The belt on a toothed pulley has to be kept from wandering off sideways, at both faces of two pulleys, so 1,200 of these rings are used a year. Each sits on a 10.01 mm shaft in the 3 mm gap between the pulley's face and a ball bearing. The bearing's inner ring is 12.9 mm across outside and its fixed outer ring begins at 13.3 mm. The belt's back runs at a radius of 15.35 mm. Around it lies a housing pocket with a round floor of 17 mm radius, a side wall 3.2 mm from the pulley's face, and a 5 mm radius in the corner between them. The ring turns with the shaft at up to 1,333 rpm and carries only the belt's light side push.

The gap is a chance to do two jobs with one ring: a thin rim guides the belt, and a hub behind it spaces the bearing from the pulley. It is turned from 6061-T6 bar, then faced on the belt's side.

The hub is 12.5 mm across, so it touches only the bearing's inner ring and never rubs on the outer one. Rim and hub together are 3 mm long and fill the gap.

The rim is 31 mm in diameter, just above the belt's back. More would not fit: the pocket's rounded corner leaves about 0.5 mm outside the rim. It is 1 mm thick, and a 0.5 mm chamfer toward the belt leads a wandering edge back. The bore of 10.04 mm slides over the shaft without a press, because the parts on either side hold the ring in place.

The part in build123d (millimetres):

```python
"""Pulley flange. Keeps the belt on the teeth; its hub is the spacer to the bearing's inner ring."""

from build123d import *

BEARING_BORE = 10
LEAD_IN, EDGE = 0.3, 0.5
RIM_D, RIM_T, HUB_D, HUB_L, RIM_PLAY = 31, 1, 12.5, 3, 0.04

bore = (BEARING_BORE + RIM_PLAY) / 2
with BuildPart() as flange:
    with BuildSketch(Plane.XZ):
        Polygon((bore + LEAD_IN, 0), (RIM_D / 2 - EDGE, 0), (RIM_D / 2, EDGE), (RIM_D / 2, RIM_T), (HUB_D / 2, RIM_T),
                (HUB_D / 2, HUB_L), (bore + LEAD_IN, HUB_L), (bore, HUB_L - LEAD_IN), (bore, LEAD_IN), align=None)
    revolve(axis=Axis.Z)

result = flange.part
```
